In a robot's wrist this hollow shaft takes up to 71 N m at 2,200 rpm from a drive tube to a mitre gear, while a separate 20 mm shaft turns inside it; 150 are needed a year. Measured back from the gears' apex, the mitre gear (45 mm bore, 8 × 7 mm key) has its hub's end at 80 mm, two 50 × 80 × 16 bearings lie at 80 to 96 and 296 to 312 mm, and the 45 mm drive tube, with a key 28 mm long, ends at 362 mm and must plug in lengthwise, inside a 76 mm bore and no further back than 402 mm. The inner shaft runs in a 20 × 37 × 9 bearing at 40 to 49 mm and a sealed 20 × 32 × 7 one at 305 to 312 mm, and its 33 mm coupling lies from 313 to 361 mm.

The torque is small: at the mitre gear's keyseat, taken as a tube of 41 mm outside and 25 mm inside, it gives 71,000 / 11,660 = 6.1 MPa. What matters is that four bearing seats and a socket run true with each other. So it is one piece, turned and drilled from both ends, with its seats ground.

Outside, a 58 mm collar stops the rear bearing at 312 mm. A 50 mm journal runs forward to 80 mm, and a 45 mm nose carries the mitre gear against the step. Inside, a 25 mm bore clears the inner shaft between its bearings, and a 37 mm bore clears the coupling.

The rear end is a 45 mm socket, 39 mm deep, with an open keyway, so the wrist slides onto the drive tube. The key there bears 71,000 / 22.5 / (20 × 3) = 53 MPa. Only 2.9 mm of wall remains at this keyway's corners, one reason for 42CrMo4 rather than plain steel.

The keyway reaches 7.3 mm further out than the 37 mm bore ahead of it, so at a square floor a slotting tool couldn't run out. The socket therefore ends in a groove, 53 mm in diameter and 4 mm wide, from 361 to 365 mm. It clears the keyway's corners, which lie 26.1 mm from the axis, and the key ends at 366 mm. The groove leaves 2.5 mm of wall, which the torque loads to 71,000 / 11,600 = 6.1 MPa.

The part in CadQuery (millimetres):

```python
"""J5 wrist shaft: z = 0 at the gears' apex, +z forward, so places behind the apex have negative z."""

import cadquery as cq

press = 0.012
key_width, key_height, key_length, key_sunk = 8, 7, 28, 4  # DIN 6885 A
key_top_gap = 0.3

big_mitre_back, big_mitre_bore = 80, 45  # stock mitre gears; back: from the apex to the hub's end
small_mitre_back = 40
b6804_outer, b6804_width = 32, 7  # keeps the wrist's grease out of the J5 tube
b6904_outer, b6904_width = 37, 9
b6010_bore = 50
socket_d = 45
cartridge_seat = -302
cartridge_rear = cartridge_seat - 10
socket_rear, socket_end, j5_nose = -400, -361, -small_mitre_back
groove_d, groove_w = 53, 4  # at the socket's floor, where the keyway's slotting tool runs out

# steps: first z, then (diameter, up to z)
outside = [
    socket_rear,
    (58, cartridge_rear),
    (b6010_bore + press, -big_mitre_back),
    (big_mitre_bore, j5_nose),
]
inside = [
    socket_rear,
    (socket_d, socket_end - groove_w),
    (groove_d, socket_end),
    (37, cartridge_rear),
    (b6804_outer - press, cartridge_rear + b6804_width),
    (25, j5_nose - b6904_width - 1),
    (31, j5_nose - b6904_width),
    (b6904_outer - press, j5_nose),
]
edge = 0.5
j5_shaft_key = -65.5


def stair(steps):
    """The (radius, z) corners of a row of diameters."""
    z, points = steps[0], []
    for d, end in steps[1:]:
        points += [(d / 2, z), (d / 2, end)]
        z = end
    return points


def contour(outside, inside, edge):
    """The half section of a turned piece, with its outside corners chamfered."""
    points, out = stair(outside) + stair(inside)[::-1], []
    for before, corner, after in zip(points[-1:] + points, points, points[1:] + points[:1]):
        a, b = cq.Vector(*before) - cq.Vector(*corner), cq.Vector(*after) - cq.Vector(*corner)
        if b.cross(a).z > 0 and min(a.Length, b.Length) > 2.2 * edge:
            out += [(cq.Vector(*corner) + v.normalized() * edge).toTuple()[:2] for v in (a, b)]
        else:
            out.append(corner)
    return out


shaft = cq.Workplane("XZ").polyline(contour(outside, inside, edge)).close().revolve(360, (0, 0), (0, 1))

# the big mitre's keyseat, on +x
keyseat = (
    cq.Workplane("YZ", origin=(big_mitre_bore / 2 - key_sunk, 0, j5_shaft_key))
    .slot2D(key_length, key_width, 90)
    .extrude(key_sunk + 1)
)

# the keyway in the socket, on +x
keyway_top = socket_d / 2 + key_height - key_sunk + key_top_gap
keyway = cq.Workplane("XY", origin=(0, 0, socket_rear)).box(
    keyway_top,
    key_width,
    socket_end - groove_w / 2 - socket_rear,  # ends in the groove
    centered=(False, True, False),
)

result = shaft.cut(keyseat).cut(keyway)
```
